Air at up to 6.9 bar, on either side in turn, moves this piston 8.4 mm in a gripper's 60 mm cylinder. It pushes and pulls a steel rod.

What it meets:
- The cylinder's flat ends leave exactly 8 mm between the piston's two stop faces.
- Air enters through the wall within 2.1 mm of the lower end and 2.8 mm of the upper; the seal must never cross those openings.
- Rod above: 16 mm, guided in its own long bearing, with an M6 thread. A 2.5 mm pin stands 2 mm out of its end on radius 5.6.
- An M6 x 16 bolt comes from below over a sealing washer 11 mm across and 1 mm thick. It needs 10 mm of thread. Its 4 mm head has room 14 mm across and 4.2 mm deep below the lower stop.
- Two outside switches, 36° either side of the pin, each respond to a 6 x 4 mm magnet.

Force: 1,950 N. Quantity: 500 a year.

Both faces carry a 26 mm boss, 1 mm high. The bosses are the stops, and they let air in under the whole face at either end.

The rest is a 6 mm disc, 59.85 mm across, with one O-ring of 2.5 mm cord in its middle. The groove leaves the cord 2.2 mm, a 12 % squeeze for sliding, and starts 2.4 mm from each stop. At the upper stop its edge overlaps the air opening by 0.3 mm, but the round cord touches the bore lower down.

The rod's end sits in a 1.5 mm socket and the washer in a 1.5 mm recess, so the hub between them is 5 mm thick. The bolt then has 16 − 1 − 5 = 10 mm of thread, and its head stands out 3.5 mm. That thin hub carries the bolt's clamping, hence 7075-T6.

The magnet pockets lie on radius 23.7, as far out as the seal groove allows with 1 mm of wall. The piston is turned from bar, drilled and hard anodised.

The part in CadQuery (millimetres):

```python
"""Piston 60."""

import math
import cadquery as cq

GLAND = (2.2, 3.15)  # O-ring cord 2.5: groove depth from the mating face, width
DRILL_POINT = 140
REAM_STOCK, REAM_RUNOUT = 0.2, 0.6
LEAD, BREAK = 0.5, 0.3  # lead-in chamfers, broken edges
PISTON_PLAY = 0.15
SLIP = 0.03
WEDGE_PIN = (2.5, 6)
WEDGE_PIN_IN = 4
GLUE_GAP = 0.1  # round and over a magnet


class Piston60:
    bore, rod = 60, 16
    height, boss, boss_d = 8, 1, 26  # the bosses are the end stops, and let the air under the faces
    face, seal_z = height - boss, height / 2
    socket, recess, recess_d = 1.5, 1.5, 12  # for the rod's end; for the bolt's sealing washer
    clear_d, pin_r = 6.6, 5.6
    magnet, magnet_r, magnets = (6, 4), 23.7, (-36, 36)  # 5 mT or more at the switch grooves


def polar(r, angle):
    return r * math.cos(math.radians(angle)), r * math.sin(math.radians(angle))


def ring_of(r, angles):
    return [polar(r, a) for a in angles]


def point_of(d, angle=DRILL_POINT):
    return d / 2 / math.tan(math.radians(angle / 2))


def turned(points, origin=(0, 0, 0)):
    """A turned piece from its half section (r, z)."""
    return cq.Workplane("XZ", origin=origin).polyline(points).close().revolve(360, (0, 0), (0, 1))


def piston_outside(p):
    r, boss = (p.bore - PISTON_PLAY) / 2, p.boss_d / 2
    return [
        (boss, 0), (boss, p.boss),
        (r - LEAD, p.boss), (r, p.boss + LEAD),
        (r, p.face - LEAD), (r - LEAD, p.face),
        (boss, p.face), (boss, p.height),
    ]


def piston_bore(p):
    r, z = p.rod / 2, p.height - p.socket
    return [
        (r + BREAK, p.height), (r, p.height - BREAK), (r, z),
        (p.clear_d / 2, z), (p.clear_d / 2, p.recess),
        (p.recess_d / 2, p.recess), (p.recess_d / 2, 0),
    ]


def seal_groove(p):
    depth, width = GLAND
    return (
        cq.Workplane("XY", origin=(0, 0, p.seal_z - width / 2))
        .circle(p.bore / 2)
        .circle(p.bore / 2 - depth)
        .extrude(width)
    )


def magnet_holes(p):
    d, depth = p.magnet[0] + GLUE_GAP, p.magnet[1] + GLUE_GAP
    return (
        cq.Workplane("XY", origin=(0, 0, p.face))
        .pushPoints(ring_of(p.magnet_r, p.magnets))
        .circle(d / 2)
        .extrude(-depth)
    )


def pin_hole(p):
    """The reamed hole, with the room of the drill that goes first."""
    d, depth = WEDGE_PIN[0] + SLIP, WEDGE_PIN[1] - WEDGE_PIN_IN + 0.3
    drill_d, drill_depth = round(d - REAM_STOCK, 1), depth + REAM_RUNOUT
    points = [
        (0, BREAK), (d / 2 + BREAK, BREAK), (d / 2 + BREAK, 0),
        (d / 2, -BREAK), (d / 2, -depth),
        (drill_d / 2, -depth), (drill_d / 2, -drill_depth),
        (0, -drill_depth - point_of(drill_d)),
    ]
    return turned(points, origin=(p.pin_r, 0, p.height - p.socket))


p = Piston60

result = (
    turned(piston_outside(p) + piston_bore(p))
    .cut(seal_groove(p))
    .cut(magnet_holes(p))
    .cut(pin_hole(p))
)
```
